A robot's lower leg is a tube with a sliding foot. Its lower end needs a closure that keeps the guide bush in and the sand out, and that students can open with a common tool.

Datum: z down the leg from the knee axis.

- Tube: 28 mm outside, ends at z = 139, with an M25 × 1 internal thread from z = 129.
- Guide bush: 23.85 mm outside, 18 mm bore, lower face at z = 131; it must be held there.
- Wiper: a felt ring, 21.5 mm outside and 3 mm thick, directly below the bush.
- Plunger: 17.9 mm, slides through; only the bush may guide it.
- At full stroke a 15 mm collar on the foot rises to z = 148 and must not touch.
- Load: a blow of up to 1.4 J on the bush when the spring throws the foot out.
- 16 a year.

A ring that holds bush and wiper at once saves a second fastener. It is turned from 6061-T6 bar in one piece.

Its upper face meets the bush at z = 131; it is drawn at z = 130.8, with 0.2 mm to fit by. A pocket there, 21.5 mm wide and 3.2 mm deep before fitting, holds the felt, and the bush closes it from above, so the wiper comes out with the nut. Below the pocket the bore is 18.3 mm. That leaves 0.2 mm round the plunger, more than the bush's play, so the metal parts don't rub.

The M25 × 1 thread is about 6 mm long after fitting, with about 230 mm² in shear, so a peak of 5 kN from the blow would put only 22 MPa on it. A 2 mm relief behind the thread lets the flange seat on the tube's end.

The nut has to press on the bush and seat its flange as well. From upper face to flange, 8 mm would be just the room between the bush and the tube's end, so errors of 0.05 mm in the tube's seat depth, the bush and the nut could leave the bush 0.15 mm loose. This length is therefore 8.2 mm, which covers those errors and 0.05 mm of squeeze; the upper face is then turned back for each leg until the length is 0.05 to 0.1 mm more than the room measured there. The PTFE bush gives by that much, and the flange still seats.

The flange matches the tube's 28 mm and has two flats, 26 mm across, for a spanner. It ends at z = 141, 7 mm short of the rising collar.

The part in CadQuery (millimetres):

```python
"""Sleeve nut."""

import cadquery as cq

SHIN = 220
BARREL_D = 28
SLEEVE_END = 139
BUSH_END = 131
NUT_END = 141
NUT_THREAD = 25
PLUNGER_D = 18
WIPER_D, WIPER_DEPTH = 21.5, 3  # felt, which drags about 1 N and lets the sleeve breathe


def half_section(profile):
    """The half section of a round piece, from (diameter, z) corners."""
    return cq.Workplane("XZ").polyline([(d / 2, z) for d, z in profile]).close()


def make_ring(bore, outside, length, z=0):
    return cq.Workplane("XY").workplane(offset=z).circle(outside / 2).circle(bore / 2).extrude(length)


RELIEF_W, RELIEF_DEPTH = 2, 0.7  # behind threads of 1 mm pitch
NUT_TOP = BUSH_END - 0.2  # turned back for each leg, to squeeze the bush by 0.05 to 0.1
NUT_OUTSIDE = [(NUT_THREAD - 1.4, NUT_TOP), (NUT_THREAD, NUT_TOP + 0.7), (NUT_THREAD, SLEEVE_END), (BARREL_D, SLEEVE_END), (BARREL_D, NUT_END)]
NUT_INSIDE = [(WIPER_D, NUT_TOP), (WIPER_D, BUSH_END + WIPER_DEPTH), (PLUNGER_D + 0.3, BUSH_END + WIPER_DEPTH), (PLUNGER_D + 0.3, NUT_END)]
NUT_FLATS = 26

result = (
    half_section(NUT_OUTSIDE + NUT_INSIDE[::-1])
    .revolve(360, (0, 0, 0), (0, 1, 0))
    .cut(make_ring(NUT_THREAD - 2 * RELIEF_DEPTH, BARREL_D, RELIEF_W, SLEEVE_END - RELIEF_W))
    .intersect(cq.Workplane("XY").box(NUT_FLATS, 2 * BARREL_D, 2 * SHIN))  # spanner flats
)
```
